Opposite every servo horn in our legged robot, a small bearing supports the joint. This part carries that bearing on a 1.5 mm aluminium wall.

- Wall: reamed hole, 6.00 mm. In the tightest place a servo case stands 1.0 mm behind it.
- Bearing: 5 mm bore, 10 mm outside, 4 mm wide, with an 11.6 mm flange on the side toward the wall. The outer ring turns and must not rub on the wall. The inner ring is 6.5 mm outside.
- An M3 × 6 button-head screw from the outside must clamp the inner ring.
- At the hips a 2 mm hexagon key has to pass right through to reach a screw beyond.

The worst radial load is 130 N at the bearing's middle. The part must not work loose or turn. Thirty-six a year.

A press fit in thin sheet needs a hard, accurate pin, so it is turned from 303 stainless in one chucking, which also keeps seat and journal in line.

The seat is 6.06 mm, 0.06 mm over the hole. A head 8 mm wide and 0.6 mm thick stops the pin from pulling through and still leaves 0.4 mm to the servo. The seat runs on 0.6 mm past the wall as a shoulder. It touches only the inner ring and holds the turning flange off the sheet.

The journal is 4.99 mm and ends 0.1 mm inside the bearing's face, so the screw clamps the ring and not the pin. The M3 thread goes right through; its 2.5 mm core passes the key.

At the shoulder, 130 N × 2 mm on a 4.99 mm journal with a 3 mm bore gives about 25 MPa, which is little for this steel.

CAD program (CadQuery, mm):

```python
"""Idler pin. z = 0 is the outside of the cage's wall."""

import cadquery as cq

SHEET = 1.5
M3 = 3
BREAK = 0.3  # chamfer at the journal's end
PILOT = 6  # the wall's reamed hole
BEARING_BORE = 5
BEARING_W = 4
PIN_HEAD_D, PIN_HEAD, PIN_LEAD_IN = 8, 0.6, 0.15
PIN_SEAT_D, PIN_JOURNAL_D = PILOT + 0.06, BEARING_BORE - 0.01
PIN_SHOULDER = 0.6  # stands out of the cage's wall
PIN_END = PIN_SHOULDER + BEARING_W - 0.1  # just inside the bearing, so that the screw clamps the inner ring

pin = (
    cq.Workplane("XY", origin=(0, 0, -SHEET - PIN_HEAD))
    .circle(PIN_HEAD_D / 2)
    .extrude(PIN_HEAD)
    .faces(">Z")
    .workplane()
    .circle(PIN_SEAT_D / 2)
    .extrude(SHEET + PIN_SHOULDER)
    .faces(">Z")
    .edges()
    .chamfer(PIN_LEAD_IN)
    .faces(">Z")
    .workplane()
    .circle(PIN_JOURNAL_D / 2)
    .extrude(PIN_END - PIN_SHOULDER)
    .faces(">Z")
    .edges()
    .chamfer(BREAK)
    .faces(">Z")
    .workplane()
    .hole(M3)
)

result = pin
```
